Between a rover's gearmotor and the plastic plate that drives its wheel, a small coupling piece takes the torque off the shaft. Datum: the gearbox face, outward positive.

- Shaft: 6 diameter, 17 long, with a flat 2.5 from the axis that begins at 4.
- Torque: 1.8 N m at peak, in both directions.
- The plastic plate is formed to suit this part. It can surround it over a length of 10 and bears 15 MPa.
- Four screw heads beside the shaft leave a free circle of 14.2.
- Play on the shaft must be taken up by a screw that a key reaches from the side, at 9.
- It must come off the shaft for a motor change.
- Yearly need: 800.

The flat is only 3.3 wide. At 1.8 N m its driving edge presses with about 170 MPa, which steel bears and plastic does not. So the part is stainless steel 303, and its outside spreads the load.

Hexagon bar, 11 across flats, gives the plate six faces with no milling. Over a length of 10 they press with about 9 MPa at the corners. The bar measures 12.7 across its corners and passes between the screw heads.

It is sawn to 11.5, which uses the shaft's flat from 4 to 15.5. The bore is broached to the shaft's shape with 0.03 of play. An M3 set screw in the middle of one face, 5 from the inner end, presses on the flat and takes this play up. It has almost 3 of thread in the wall.

CAD program (build123d, mm):

```python
"""Drive hexagon. Takes the torque off the shaft's flat, which plastic would not bear; a set screw takes up the play.
Origin on the shaft's axis in the inner end, 4 from the gearbox face; z points outward. TUBE_OUT, MOTOR_FACE, HEX_IN and SET_SCREW_AT are distances from the rover's middle plane."""

from build123d import *

TUBE_OUT = 184.5
TUBE_WALL = 3
HEX_FLATS = 11
HEX_L = 11.5
HEX_PLAY = 0.03
SET_SCREW_AT = 190.5
MOTOR_FACE = TUBE_OUT - TUBE_WALL
SHAFT_D = 6
SHAFT_FLAT = 2.5
SHAFT_ROUND = 4
HEX_IN = MOTOR_FACE + SHAFT_ROUND
BASE = (Align.CENTER, Align.CENTER, Align.MIN)
RIGHT = (0, 1, 0)


def boss(at, way, d, length, mode=Mode.ADD):
    with Locations(Plane(origin=at, z_dir=way)):
        Cylinder(d / 2, length, align=BASE, mode=mode)


def hole(at, way, d, depth):
    boss(at, way, d, depth, Mode.SUBTRACT)


def hexagon(flats, z0, z1, mode=Mode.ADD):
    with BuildSketch(Plane.XY.offset(z0)) as sketch:
        RegularPolygon(flats / 2, 6, major_radius=False)
    extrude(sketch.sketch, z1 - z0, mode=mode)


def shaft_hole():
    """The gearmotor's shaft with its flat, seen from the end."""
    with BuildSketch() as section:
        Circle(SHAFT_D / 2 + HEX_PLAY)
        with Locations((0, SHAFT_FLAT + HEX_PLAY)):
            Rectangle(SHAFT_D, SHAFT_D, align=(Align.CENTER, Align.MIN), mode=Mode.SUBTRACT)
    return section.sketch


with BuildPart() as driver:
    hexagon(HEX_FLATS, 0, HEX_L)
    extrude(shaft_hole(), HEX_L, mode=Mode.SUBTRACT)
    hole((0, 0, SET_SCREW_AT - HEX_IN), RIGHT, 3, HEX_FLATS)

result = driver.part
```
